- Holds a sheet guard off a conveyor's casing wall. The guard is bolted on from outside with M8 x 16 bolts through 2 mm sheet, and nobody can reach behind it with a spanner.
- Datum: the point where the bolt's axis meets the guard's inner face. The casing wall runs parallel to that axis, 49 mm away.
- One design serves three places, and must pass the obstacles at each:
  - at one, flanges stand 30 mm out from the wall, from 0 to 6 mm behind the guard's inner face;
  - at another, a 2 mm sheet tab slides along the wall when the hood is lifted off, reaching 9 mm behind that face.
- Load: guard and roof weigh about 7 kg. Assume that one lug may carry it all.
- Coolant splashes; the guard comes off whenever the belt is replaced.
- Three per conveyor, 450 a year.

With no access behind the guard, the thread has to be in the lug itself. It is laser cut from 15 mm S235 plate, then drilled and tapped M8 in its edge, in a jig.

- **Thread:** 18 mm deep. The bolt enters 14 mm after passing the sheet, so it never bottoms. The head of the lug is 30 mm deep, which leaves 5 mm of metal beyond the drill's point.
- **Stepped foot:** the 34 mm nearest the wall is set back 12 mm. That clears the flanges by 6 mm in depth and 4 mm in reach, and lets the hood's tab pass with 3 mm to spare. A plain rectangular block would hit both.
- **Strength:** the foot is 18 x 15. The guard's whole weight at one bolt gives 70 N x 49 mm / 675 mm³, about 5 MPa.

The foot is welded to the wall along its two 18 mm edges only. The edge that faces the guard stays free of weld: a 3 mm fillet there would use up the whole 3 mm that the hood's tab has to spare. The lug is then painted with its thread masked.

The part in CadQuery (millimetres):

```python
"""Guard lug."""

import cadquery as cq

HALF = 184
COARSE = {6: 1, 8: 1.25, 10: 1.5, 16: 2}  # pitches
TAP_DRILL = {6: 5, 8: 6.8, 10: 8.5, 16: 14}
DRILL_POINT = 0.3  # its height, in diameters
GUARD_LUG, GUARD_LUG_STEP, GUARD_THREAD = (64, 30, 15), (34, 12), 18
GUARD_BOLT_Y = 233


def drill_point(d, depth):
    """The room that a drill leaves, from z = 0 down."""
    return (
        cq.Workplane("XZ")
        .polyline([(0, 0), (0, -depth - DRILL_POINT * d), (d / 2, -depth), (d / 2, 0)])
        .close()
        .revolve(360, (0, 0), (0, 1))
    )


def tap_drill_depth(d, thread):
    return thread + 4 * COARSE[d]


def blind_thread(d, thread):
    room = drill_point(TAP_DRILL[d], tap_drill_depth(d, thread))
    return room.union(cq.Workplane("XY").circle(d / 2).extrude(-thread))


def guard_lug_blank():
    """Its foot, on the wall at -y, is set back to pass the flanges and the hood's tab."""
    (length, high, thick), (step, back), wall = GUARD_LUG, GUARD_LUG_STEP, HALF - GUARD_BOLT_Y
    return (
        cq.Workplane("YZ")
        .moveTo(wall, -high)
        .lineTo(wall + length, -high)
        .lineTo(wall + length, 0)
        .lineTo(wall + step, 0)
        .lineTo(wall + step, -back)
        .lineTo(wall, -back)
        .close()
        .extrude(thick / 2, both=True)
    )


result = guard_lug_blank().cut(blind_thread(8, GUARD_THREAD))
```
